- Joins the front and rear tubes of a drone's rotor boom, and is the part by which the boom hangs under the wing.
- Datum: centre of the front clamp, on the boom's axis. The rear clamp is 256 mm aft. Both are 20 wide with a 40.1 mm bore.
- Each clamp has a 4 mm dowel that enters the boom from above.
- Tubes: carbon, 40 mm outside and 37 mm inside, bonded on; they start 11 mm outside the clamps' centres.
- Rotors push up with 275 N each, 799 mm ahead of the front clamp and 615 mm behind the rear one.
- Six leads come down from the wing in one row through a plastic liner, 63.7 x 9.7, centred 143 mm aft. Three run on inside the boom to each end.
- Outdoors; 60 a year.

Dowel holes and a cable slot would weaken thin carbon tube just where the wing's clamps load it, so all of them go into one metal piece. It is turned from drawn 7075 tube, 418 mm long with a 33 mm bore for the leads.

At each end a spigot 70 mm long and 36.8 mm across enters the carbon tube, with 0.1 mm for glue all round. At the seam it carries 217 N m alone, or 125 MPa. Next come collars of the full 40 mm, 23 mm long, for the clamps to grip. A 4.1 mm hole in each takes the dowel.

Between the collars the piece is waisted to 37 mm to save weight. The slot, 64 by 10 mm, is cut in the top, the side that lift compresses, so no crack is pulled open at its ends. The stress beside it is about 145 MPa, far below what 7075-T6 bears.

The model, in CadQuery:

```python
"""Boom joiner. z points aft and x up; the front clamp's centre, the brief's datum, lies at z = -36."""

import cadquery as cq

BOOM_D = 40
BOOM_WALL = 1.5
BOOM_SEAM, BOOM_SPIGOT, COLLAR_L, WAIST_D, WAIST_RUN, BOOM_JOINER_BORE = 11, 70, 23, 37, 6, 33
KEY_HOLE = 4.1
CLAMP_Y = (-36, 220)
CABLE_SLOT = (107, 64, 10)  # middle, length, width, on the side that lift compresses


def turned(profile):
    """Revolves a profile of (radius, z) about z."""
    return cq.Workplane("XZ").polyline(profile).close().revolve(360, (0, 0), (0, 1))


BOOM_SEAMS = (CLAMP_Y[0] - BOOM_SEAM, CLAMP_Y[1] + BOOM_SEAM)
SPIGOT_R = BOOM_D / 2 - BOOM_WALL - 0.1


def boom_joiner_end(k):
    """The joiner's profile from its front (0) or rear end to its waist."""
    rows = [(SPIGOT_R - 0.8, BOOM_SPIGOT), (SPIGOT_R, BOOM_SPIGOT - 0.8), (SPIGOT_R, 0), (BOOM_D / 2, 0), (BOOM_D / 2, -COLLAR_L), (WAIST_D / 2, -COLLAR_L - WAIST_RUN)]
    return [(r, BOOM_SEAMS[k] + (2 * k - 1) * out) for r, out in rows]


front, rear = boom_joiner_end(0), boom_joiner_end(1)
joiner = turned([(BOOM_JOINER_BORE / 2, front[0][1]), *front, *rear[::-1], (BOOM_JOINER_BORE / 2, rear[0][1])])
joiner = (
    joiner.copyWorkplane(cq.Workplane("YZ"))
    .pushPoints([(0, CABLE_SLOT[0])])  # the leads come down from the wing in one row
    .slot2D(*CABLE_SLOT[1:], angle=90)
    .cutBlind(BOOM_D)
    .pushPoints([(0, y) for y in CLAMP_Y])
    .circle(KEY_HOLE / 2)
    .cutBlind(BOOM_D)
)

result = joiner
```
